A servo motor's stator is a ring of twelve separately wound teeth, each a stack of flat sheets. This sheet fills the middle 21 mm of every stack. Datum: shaft axis, tooth along y.
- Each segment spans 30° and must locate on the next one; the ring is then welded from outside.
- Frame: aluminium, bore 55 +0.02/0; the ring must stay tight in it from −20 to 100 °C at 1.91 N m.
- Key in the frame: 2 wide, underside at y 26.8.
- Rotor: 28.4 outside, ten poles, up to 6,000 rpm; leave 0.3 of running gap.
- Coil: 77 turns of 0.45 wire on each tooth, over 0.15 film.
- Quantity: 144 million a year.

Ten poles at 6,000 rpm swing the flux at 500 Hz, so the sheet is thin: 0.35 mm M270-35A. At 144 million a year it is blanked from strip, already coated with bonding varnish.

The tooth gathers flux from a 7.6 mm pitch at the bore into a width of 4.4, which leaves the rest of the slot to copper. Each side of the yoke carries half the tooth's flux and so needs 2.2 mm; it has 2.5 at the joints and 2.9 under the keyway. The shoe is 6 wide.

The outside is drawn to 55.08, for 0.08 of grip in the frame, because aluminium outgrows steel by about 0.043 at 100 °C. A round rib on one yoke edge fits a groove on the next, 0.03 larger in radius. Small bevels at the outer corners form a groove for the weld seam. The keyway is 2.05 wide and clears the key's underside by 0.1.

The model, in OpenSCAD:

```openscad
// Stator lamination.

$fn = 96;

STATOR_GRIP = 0.08;
TEETH = 12;
SHEET_T = 0.35;
STATOR_D = 55;
BORE_D = 29;
TOOTH_W = 4.4;
SLOT_TOP = 23.8;
SLOT_FOOT = 15.7;
SLOT_R = 0.3;
SHOE_W = 6;
SHOE_T = 0.5;
// rib on one yoke edge, groove on the other
KEY_AT = 26.3;
KEY_R = 0.5;
KEY_PLAY = 0.03;
WELD_GROOVE = 0.4;  // takes the laser seam between two segments
// down the back of every segment
KEYWAY_W = 2.05;
KEYWAY_Y = 26.7;
KEYWAY_R = 0.2;

function polar(r, angle) = [r * cos(angle), r * sin(angle)];

function lean(length, angle) = length * tan(angle);

function shoe_y() = sqrt(pow(BORE_D / 2, 2) - pow(SHOE_W / 2, 2));

function arc(r, from, to, steps) =
    [for (i = [0 : steps]) polar(r, from + (to - from) * i / steps)];

half = 180 / TEETH;

// One T-shaped segment, its tooth along y.
module stator_sheet_outline() {
    outer = (STATOR_D + STATOR_GRIP) / 2;
    x = TOOTH_W / 2;
    aside = half - WELD_GROOVE / outer * 180 / PI;
    shoe_angle = acos(SHOE_W / BORE_D);

    flank = concat(
        [[SHOE_W / 2, shoe_y() + SHOE_T], [x, SLOT_FOOT]],
        [for (p = arc(SLOT_R, 180, 90, 24)) [x + SLOT_R, SLOT_TOP - SLOT_R] + p],
        [[lean(SLOT_TOP, half), SLOT_TOP], polar(outer - WELD_GROOVE, 90 - half)]
    );

    difference() {
        union() {
            polygon(concat(
                flank,
                arc(outer, 90 - aside, 90 + aside, 48),
                [for (i = [len(flank) - 1 : -1 : 0]) [-flank[i][0], flank[i][1]]],
                arc(BORE_D / 2, 180 - shoe_angle, shoe_angle, 24)
            ));
            translate(polar(KEY_AT, 90 + half))
                circle(KEY_R);
        }
        translate(polar(KEY_AT, 90 - half))
            circle(KEY_R + KEY_PLAY);
        translate([0, KEYWAY_Y + KEYWAY_W / 2])
            offset(r = KEYWAY_R)
                square(KEYWAY_W - 2 * KEYWAY_R, center = true);
    }
}

linear_extrude(SHEET_T)
    stator_sheet_outline();
```
